Each track of a 6 t demolition robot is driven by a bought hub motor, and we need the part that carries it on the track frame. Take the motor's axis as datum. The motor has a 170 mm spigot, a 250 mm flange and nine M12 threads on a 214 mm circle. The frame's upright wall ends 212 mm ahead of the axis and spans 174 mm below it to 71 above; the part lies on the wall's inboard face, and another weldment begins 368 mm ahead. Two 12 mm stiffeners from the centre beam meet the part from 105 to 340 mm ahead, one centred 60 mm above the axis and one 71 below. The chain pulls forward with up to 61 kN, 100 mm outboard of the motor's seat. Mud and rubble all round. 80 a year.

I cut the part from 25 mm S355. The pull stands 100 mm off the seat and so 112.5 mm off the middle of the plate's thickness, and bends it sideways: 61 kN × 0.1125 m = 6.86 kN m. Where the stiffeners end it is about 257 mm high, less two screw holes, which gives 6.86 kN m / (230 × 25² / 6) = 286 MPa at the chain's full pull. The direct push adds 61 kN / (230 × 25) = 11 MPa, so 297 MPa in all, against a yield of 345 at this thickness. The motor's own flange backs that section.

The plate runs 350 mm forward, so it laps the wall by 138 mm for its welds and stays 18 mm short of the next weldment. Its edges stand 10 mm above the upper stiffener and 19 mm below the lower one, room for fillets. Round the motor it is a 140 mm radius, 15 mm outside the flange.

Laser cutting gives the outline. Welding moves the seat, so the 170.1 mm bore is milled in the finished frame, and the nine 13.5 mm screw holes are opened out there too.

CAD program (CadQuery, mm):

```python
"""Motor plate."""

import math
import cadquery as cq

CLEAR = {3: 3.4, 5: 5.5, 6: 6.6, 8: 9, 10: 11, 12: 13.5, 16: 17.5, 20: 22, 22: 23, 27: 28}
BOX_W = 200
CROSS_AT = 400
PILOT_PLAY = 0.1
SPROCKET = (880, 324)
MOTOR_PLATE_T = 25
CASE_BOLTS = (107, 9)  # pitch radius, count
MOTOR_PILOT = 170
LOBE_R = 140


def touch(point, side):
    """Where a line from the point touches the lobe about the origin."""
    turn = math.atan2(point[1], point[0]) + side * math.acos(LOBE_R / math.hypot(*point))
    return LOBE_R * math.cos(turn), LOBE_R * math.sin(turn)


lap = CROSS_AT + BOX_W / 2 + 30 - SPROCKET[0]

# Rounded corners (x, y, r), anticlockwise, below and above the lobe
lower = [(lap, -96, 20), (-270, -96, 30), (-225, -150, 40)]
upper = [(-190, 76, 60), (lap, 76, 20)]

# The shallow bend from the bottom edge up to the lobe
bend_x, bend_y, bend_r = -130, -150, 100
lobe_start = touch((bend_x, bend_y), 1)
rise = math.atan2(lobe_start[1] - bend_y, lobe_start[0] - bend_x)
back = bend_r * math.tan(rise / 2)

part = (
    cq.Workplane("XY")
    .polyline([p[:2] for p in lower] + [(bend_x - back, bend_y)])
    .tangentArcPoint((bend_x + back * math.cos(rise), bend_y + back * math.sin(rise)), relative=False)
    .lineTo(*lobe_start)
    .threePointArc((LOBE_R, 0), touch(upper[0][:2], -1))
    .lineTo(*upper[0][:2])
    .lineTo(*upper[1][:2])
    .close()
    .extrude(MOTOR_PLATE_T)
)
for x, y, r in lower + upper:
    part = part.edges(cq.selectors.NearestToPointSelector((x, y, MOTOR_PLATE_T / 2))).fillet(r)

result = (
    part.faces(">Z")
    .workplane(origin=(0, 0, 0))
    .hole(MOTOR_PILOT + PILOT_PLAY)
    .faces(">Z")
    .workplane(origin=(0, 0, 0))
    .polarArray(CASE_BOLTS[0], 0, 360, CASE_BOLTS[1])
    .hole(CLEAR[12])
)
```
